On each side of a robot's head a round recess of 66 mm must be covered with something that looks like a loudspeaker's grille. The recess has a flat floor, 3 mm thick, with a 20 mm hole at its centre. Its wall is 5 mm high at the front and runs out at the rear, where the head's side curves in to about 1 mm below the floor and leaves the cover's edge free. A screw that holds the head's upper shell sits on that floor 17 mm from the centre, with a head 5.5 mm wide and 2.4 mm high. Service staff must get at it, so the cover has to come off and go on again without tools or visible screws. It bears no load. The quantity is 120 a year.

Snaps, a hollow back and a dimpled front in one small piece would need a mould with slides. Sintered from PA12 powder and painted, it needs no tool, and the nylon is tough enough for the snaps.

The disc is 65.6 mm across, 0.2 mm clear of the recess all round. Its back is hollowed by 3 mm, which clears the 2.4 mm screw head wherever the disc is turned.

Four tabs, each 7 mm wide, go through the central hole. Their barbs stand out 0.6 mm behind the 3 mm floor, with a ramp to push in and one of 45° to pull out, so the cover can be prised off.

The front is 3 mm thick and has 37 dimples of 2.5 mm in rings 7 mm apart. They are 1.5 mm deep, so half the thickness stays and no dust gets through. A rim 6.5 mm high frames them.

The model, in build123d:

```python
"""Ear. A dimpled disc with a raised ring; it snaps on over the screw of the head's upper shell. z = 0 on the recess's floor, and z points out of the head."""

from build123d import *

EAR_D = 66
EAR_GRILLE = (2.5, 1.5, 7, 3)  # size and depth of its dimples, the rings' pitch, and their number
CAP_BARB = 0.6
EAR_HOLE, EAR_SEAT, EAR_TAB = 20, 3, 7


def broken(profile):
    """A turned profile (radius, z, chamfer) with its chamfers drawn out."""
    points = []
    for before, here, after in zip(profile[-1:] + profile, profile, profile[1:] + profile[:1]):
        if len(here) == 2:
            points.append(tuple(here))
            continue
        for other in (before, after):
            p = Vector(here[:2]) + (Vector(other[:2]) - Vector(here[:2])).normalized() * here[2]
            points.append((p.X, p.Y))
    return points


def turn(profile, mode=Mode.ADD):
    """Revolves a profile about z in the piece in hand."""
    with BuildSketch(Plane.XZ) as section:
        Polygon(*broken(profile), align=None)
    revolve(section.sketch, axis=Axis.Z, mode=mode)


def barb(bore, lip):
    """A tab's tip and outside, in a hole of this radius through a lip under z = 0: a ramp to go in, and one of 45 degrees to be prised off."""
    return [(bore - 1.1, -lip - 2.4), (bore - 0.1, -lip - 2.4), (bore + CAP_BARB, -lip - CAP_BARB - 0.35), (bore + CAP_BARB, -lip - CAP_BARB - 0.1), (bore - 0.1, -lip)]


def tabs(profile, wide):
    """Adds four strips of a turned ring to the piece in hand."""
    with BuildPart() as strips:
        turn(profile)
        with BuildSketch():
            for angle in (-45, 45):
                Rectangle(3 * max(r for r, _ in profile), wide, rotation=angle)
        extrude(amount=max(abs(z) for _, z in profile) + 1, both=True, mode=Mode.INTERSECT)
    add(strips.part)


r, hole, (dimple, deep, pitch, rings) = EAR_D / 2 - 0.2, EAR_HOLE / 2, EAR_GRILLE
with BuildPart() as ear:
    turn([(0, 3), (r - 6, 3), (r - 6, 0), (r, 0), (r, 6.5, 1), (r - 4, 6.5, 0.6), (r - 4, 5), (r - 6, 5), (r - 6, 6), (0, 6)])
    tabs([(hole - 1.6, 3.5), *barb(hole, EAR_SEAT), (hole - 0.1, 3.5)], EAR_TAB)
    with BuildSketch(Plane.XY.offset(6)):
        for k in range(rings + 1):
            with PolarLocations(k * pitch, max(1, 6 * k)):
                Circle(dimple / 2)
    extrude(amount=-deep, mode=Mode.SUBTRACT)

result = ear.part
```
